- Purpose: a seat for a motor capacitor and its cover, between the pump rails on top of a compressor tank.
- Datum: the centre of the space between four rails, at the height of their flat tops; x runs across the tank.
- Rails: flat tops from 85 to 129 mm either side in x, beginning 28.5 mm either side in y. Steel, weldable.
- Rubber mounts, 30 mm in diameter, stand on the rails at x ±115, y ±58.5 mm.
- Capacitor cover: two M5 screws from above, at x = -3 and x = 137 mm, y = 0. There is no spanner access from below once the tank is built.
- The tank's crown is 13.5 mm below the rail tops.
- Load: under 0.5 kg, with steady vibration.
- One per compressor, 20,000 a year.

The rail tops lie in one plane, so a flat blank is enough and no fold is needed. It is 2.5 mm S235, pierced and blanked in one compound die, then welded to all four rails.

The body is 200 x 76 mm. That laps each rail by 9.5 mm in y and about 15 mm in x, enough for a weld, and the corners stay at least 10 mm clear of the rubber mounts. One cover screw lies at x = 137 mm, beyond the body, so the plate narrows into a tongue that ends 14 mm past that screw.

Both screw holes are 7 mm. They take the pilots of M5 weld nuts on the underside, since nobody can hold a loose nut there later. The nuts are 4 mm high and fit in the 13.5 mm above the tank.

The part in FreeCAD (millimetres):

```python
"""Bridge plate."""

import FreeCAD as App
import Part
from FreeCAD import Vector

SHEET = 2.5
DECK_Z = 374.5
NUT_HOLE = 7
BRIDGE_L, BRIDGE_W = 200, 76  # lies across all four rails
PUMP_Y = (-65, 140)
CORNER_R = 6
HOOD_SCREW = 70
SIDES = (1, -1)


def both_sides(points):
    return [*points, *[(x, -y) for x, y in reversed(points)]]


HOODS = [(-4, -192, DECK_Z), (67, sum(PUMP_Y) / 2, DECK_Z + SHEET)]
BRIDGE_HOLES = [(HOODS[1][0] + s * HOOD_SCREW, 0) for s in SIDES]
BRIDGE = both_sides([
    (-BRIDGE_L / 2, BRIDGE_W / 2),
    (BRIDGE_L / 2, BRIDGE_W / 2),
    (BRIDGE_L / 2 + 10, 20),
    (BRIDGE_HOLES[0][0] + 14, 14),
])

outline = Part.makePolygon([Vector(x, y, 0) for x, y in [*BRIDGE, BRIDGE[0]]])
plate = Part.Face(outline).extrude(Vector(0, 0, SHEET))
corners = [e for e in plate.Edges if e.BoundBox.ZLength > SHEET / 2]
plate = plate.makeFillet(CORNER_R, corners)
holes = [Part.makeCylinder(NUT_HOLE / 2, SHEET, Vector(x, y, 0)) for x, y in BRIDGE_HOLES]

result = plate.cut(holes)
Part.show(result)
```
